Please design the part that closes the fan end of a coolant pump's motor and carries the upper bearing. Sizes are in mm, heights from its joint with the motor housing toward the fan.

- Housing: 106 bore; M4 threads ±54 across, ±30 up.
- Bearing 6201, 12 x 32 x 10, from -11.6 to -1.6. It must slide lengthwise under a 50 N wave washer, 1.6 high. Another bearing takes the thrust.
- Shaft: 12, with a V-ring 4.5 wide that seals on the outer face; the fan's hub backs it at 8.
- Fan: a 116 disc turns at 14.
- Fan cover: 134.4 square inside, corner radius 37.2, one M4 screw left and right at 7. Air must pass inside it, but not a 12 mm test finger.
- Rotor ends at -18, winding at -13.5.

Outside is coolant splash; the motor is IP55. 20,000 a year.

Bearing seat, spigot and joint face must run true to each other, or the rotor sits off centre. So the shield is die cast in A380, and all three are turned in one chucking.  The seat is 32.01 mm, so the bearing slides in by hand and the wave washer can move it.

The plate is 3.5 mm thick, which puts the V-ring's face where the fan's hub can back it. Six ribs inside, 3 mm wide, stiffen it between bearing boss and spigot. The shaft hole is 13 mm, 0.5 mm clear all round.

Outside, the plate is 113 mm square with 26.5 mm corners. That leaves a slot of 10.7 mm at most to the cover at the joint: air passes, a 12 mm finger does not. Two lugs cross the slot to within 0.1 mm of the cover, centre it sideways and take its screws. They stop at 11 mm, 3 mm below the fan's disc.

The model, in CadQuery:

```python
"""End shield."""

import math
import cadquery as cq

MOTOR_Z = 25
UPPER_BEARING = (12, 32, 10, 18.4)
DIE_DRAFT = 1
UPPER_SEAT = UPPER_BEARING[1] + 0.01
HOUSING_L = 133
SHELL_R = 56.5
STATOR_D = 106
REGISTER_D = STATOR_D - 0.02
FIN_PITCH = 12
TIE_X = 54
TIE_R = 5
TIES = [(sx * TIE_X, sy * 2.5 * FIN_PITCH) for sx in (1, -1) for sy in (1, -1)]
SHIELD_Z, SHIELD_T, SHIELD_SPIGOT, SHIELD_BOSS_D = MOTOR_Z + HOUSING_L, 3.5, 4, 40
WAVE_H = 1.6
SHIELD_HOLE = 13
UPPER_Z = SHIELD_Z - WAVE_H - UPPER_BEARING[2]
COVER_W = 136
COVER_R = 38
COVER_T = 0.8
COVER_SCREW_Z, COVER_LUG_W, COVER_LUG_L = 165, 8, 18


def turned(*profile):
    """A solid of revolution through (r, z) corners."""
    return cq.Workplane("XZ").polyline(profile).close().revolve(360, (0, 0, 0), (0, 1, 0))


COVER_IN = COVER_W / 2 - COVER_T


def shield_body():
    """The end shield before its bearing seat is bored"""
    spigot, boss, mouth = REGISTER_D / 2, SHIELD_BOSS_D / 2, UPPER_Z - SHIELD_Z - 1

    # an even air slot to the cover, too narrow for a finger
    corner_r = COVER_R - COVER_W / 2 + SHELL_R
    flat = SHELL_R - corner_r  # the ties are level with the corner centres
    diag = flat + corner_r * math.sqrt(0.5)
    ear = TIE_X + TIE_R
    # where the round ears meet the straight sides and the corners
    side_y = flat - math.sqrt(TIE_R**2 - (SHELL_R - TIE_X) ** 2)
    reach = (corner_r**2 - TIE_R**2 + (TIE_X - flat) ** 2) / (2 * (TIE_X - flat))
    neck_x, neck_y = flat + reach, flat + math.sqrt(corner_r**2 - reach**2)
    plate = (
        cq.Workplane("XY")
        .moveTo(SHELL_R, side_y)
        .threePointArc((ear, flat), (neck_x, neck_y))
        .threePointArc((diag, diag), (flat, SHELL_R))
        .lineTo(-flat, SHELL_R)
        .threePointArc((-diag, diag), (-neck_x, neck_y))
        .threePointArc((-ear, flat), (-SHELL_R, side_y))
        .lineTo(-SHELL_R, -side_y)
        .threePointArc((-ear, -flat), (-neck_x, -neck_y))
        .threePointArc((-diag, -diag), (-flat, -SHELL_R))
        .lineTo(flat, -SHELL_R)
        .threePointArc((diag, -diag), (neck_x, -neck_y))
        .threePointArc((ear, -flat), (SHELL_R, -side_y))
        .close()
        .extrude(SHIELD_T, taper=3 * DIE_DRAFT)
    )
    register = turned((spigot - 3, 0), (spigot - 2.7, -SHIELD_SPIGOT), (spigot, -SHIELD_SPIGOT), (spigot, 0))
    hub = turned((0, mouth), (boss - 0.5, mouth), (boss, 0), (0, 0))
    ribs = (
        cq.Workplane("YX")  # facing down
        .polarArray((boss + spigot) / 2 - 2, 0, 360, 6)
        .rect(spigot - boss, 3)
        .extrude(SHIELD_SPIGOT - 0.5, taper=3 * DIE_DRAFT)
    )
    # lugs for the cover screws
    lug = cq.Sketch().rect(COVER_LUG_L, COVER_LUG_W).vertices().fillet(1.5).reset()
    lug_x = COVER_IN - 0.1 - COVER_LUG_L / 2
    lugs = (
        cq.Workplane("XY")
        .pushPoints([(lug_x, 0), (-lug_x, 0)])
        .placeSketch(lug)
        .extrude(COVER_SCREW_Z - SHIELD_Z + COVER_LUG_W / 2, taper=DIE_DRAFT)
    )
    return plate.union(register).union(hub).union(ribs).union(lugs)


bore, mouth = UPPER_SEAT / 2, UPPER_Z - SHIELD_Z - 1
seat = turned((0, mouth), (bore + 0.5, mouth), (bore, mouth + 0.5), (bore, 0), (0, 0))
screw = cq.Workplane("YZ", origin=(COVER_IN - 9, 0, COVER_SCREW_Z - SHIELD_Z)).circle(2).extrude(9)  # M4

shield = (
    shield_body()
    .cut(seat)
    .copyWorkplane(cq.Workplane("XY", origin=(0, 0, SHIELD_T)))
    .hole(SHIELD_HOLE)
    .pushPoints(TIES)
    .hole(4.5)
    .cut(screw)
    .cut(screw.rotate((0, 0, 0), (0, 0, 1), 180))
)

result = shield
```
